Two opposed fingers pick up a furniture castor by the visible caps of its 60 mm wheels, which mustn't be scratched, and each finger needs a pad on the wheels' axle line. Measured from the castor's middle, a finger's inner face moves from 50 mm when open to 34 mm when closed; a wheel's cap lies at 28 mm, but a castor without wheels must be held too, by the ends of its 7 mm axle at 22 mm. Each finger is 8 mm thick with one countersunk M6 hole on the axle line, it pushes with 90 N, and the yearly need is eight pads.

A closed finger stops at 34 mm and the bare axle ends at 22 mm, so the pad must be more than 12 mm thick. I take 14 mm, which leaves 2 mm of stroke in reserve on the axle. Open, it still clears a wheel's cap by 8 mm.

The pad is a 63 mm disc, so it covers the whole wheel with a little to spare. Its edges are rounded to 2 mm. Acetal is softer than a metal finger against the cap, and it turns cleanly from a slice of bar.

One 6 mm hole in the centre takes the finger's screw. A 20 mm screw goes 12 mm into the pad and ends 2 mm short of the gripping face. The 7 mm axle can't enter the hole: it bears on the rim, at about 90 / 10 = 9 MPa, which acetal stands.

CAD program (FreeCAD, mm):

```python
"""Grip pad."""

import FreeCAD as App
import Part
from FreeCAD import Vector

PAD_D = 63
PAD_W = 14

pad = Part.makeCylinder(PAD_D / 2, PAD_W)
pad = pad.makeFillet(2, [e for e in pad.Edges if isinstance(e.Curve, Part.Circle)])
pad = pad.cut(Part.makeCylinder(6 / 2, PAD_W))

result = pad
Part.show(result)
```
